The heated wire of a vacuum gauge needs a wall close round it, so that gas at atmosphere conducts heat but does not circulate, whichever way the gauge is mounted. A thermometer must be able to follow that wall's temperature.

Measure downward from the inner end of the pin that holds the wire. The wire is 0.025 mm thick, runs at 150 °C and is free from 0 to 25.5 mm. A sprung arm crosses at its lower end. Stay 0.9 mm from pin and arm, cover at least 80% of the wire, and leave both ends open to the gas. The housing's wall is 3.9 mm from the wire at its nearest.

Two 1 mm steel wires, bent to suit, will carry it from outside, without solder or cement, and a spring clip will press a flat chip, 5 x 2.5 mm, on the middle. Shock reaches 500 g. Make 5,000 a year.

Convection grows with the cube of the gap. In a 3 mm bore the gap is 1.5 mm and the Rayleigh number at atmosphere is about 20. Gas starts to circulate noticeably only near 1,000, so attitude should not matter.

The wall is 0.1 mm. That makes the pipe 3.2 mm outside and only 0.18 g, which keeps shock loads on its two wires low and lets it warm quickly for the thermometer. It is drawn 304 tube, which spot welds to steel wire.

At 23 mm long it covers 90% of the heated wire. Starting 1 mm below the pin, it stays about 1.4 mm from the arm at the other end.

A saw dents and burrs so thin a wall. The pipe is therefore cut long, and both ends are ground back square on a mandrel. It has no holes or slots, because both ends are open.

CAD program (build123d, mm):

```python
"""Inner pipe, round the heated wire's axis; Z counts up from its lower end, 24 mm below the pin's inner end."""

from build123d import *

PIPE_D = 3.2
PIPE_WALL = 0.1
PIPE_L = 23
d = PIPE_D
bore = PIPE_D - 2 * PIPE_WALL
length = PIPE_L

with BuildPart() as part:
    with BuildSketch():
        Circle(d / 2)
        Circle(bore / 2, mode=Mode.SUBTRACT)
    extrude(amount=length)

result = part.part
```
